- Sets the height of a toothed sector under a launcher's welded frame, so that the teeth run true about the trunnions.
- Datum: the point straight below the trunnion axis, on the frame's underside; x runs astern.
- Frame: a flat 12 mm plate, a little out of place after welding.
- Sector: its back is flat, 70 mm wide, from x = −226 to 345. It is held by four M16 bolts at x = −150, −20, 110 and 240.
- Gap: 5 mm nominal, measured on each frame.
- Load: 40 kN along x from the teeth, both ways; about 70 kN clamping per bolt.
- Outdoors, under paint splash and powder.
- One per vehicle, 30 a year.

Machining the welded frame would need a very large mill. A strip of the right thickness corrects the height instead, chosen after measuring and nominally 5 mm.

I make it one strip and not four pads. Then all four bolts stand on the same thickness, and the sector's back cannot bend between them. It is as wide as the sector, 70 mm, and 450 long. That reaches 30 mm past the outer bolts, and beyond them there is no clamping to carry.

The teeth's 40 kN passes through by friction. Four bolts at 70 kN hold 42 kN at a coefficient of 0.15, so the 17.5 mm holes can be clear and the sector can be set before tightening. The pressure averages 9 MPa.

S355 sheet, laser-cut and zinc-plated, keeps its thickness where paint would be squeezed out.

The part in CadQuery (millimetres):

```python
"""Sector shim. Chosen so that the sector runs true about the trunnions' seats.
z = 0 is its lower face, on the sector's back; the frame's underside, with the brief's datum, is at z = 5."""

import cadquery as cq

SECTOR = 70
SECTOR_BOLTS_X = (-150, -20, 110, 240)
SECTOR_SHIM = 5
METRIC = {4: (0.7, 4.5, 7, 2.8, 3.2), 8: (1.25, 9, 13, 5.3, 6.8), 10: (1.5, 11, 16, 6.4, 8.4), 12: (1.75, 13.5, 18, 7.5, 10.8),
          16: (2, 17.5, 24, 10, 14.8), 20: (2.5, 22, 30, 12.5, 18), 24: (3, 26, 36, 15, 21.5)}

shim = (
    cq.Workplane("XY")
    .center((SECTOR_BOLTS_X[0] + SECTOR_BOLTS_X[-1]) / 2, 0)
    .rect(SECTOR_BOLTS_X[-1] - SECTOR_BOLTS_X[0] + 60, SECTOR)
    .extrude(SECTOR_SHIM)
    .faces(">Z")
    .workplane(origin=(0, 0, SECTOR_SHIM))
    .pushPoints([(x, 0) for x in SECTOR_BOLTS_X])
    .hole(METRIC[16][1])
)

result = shim
```
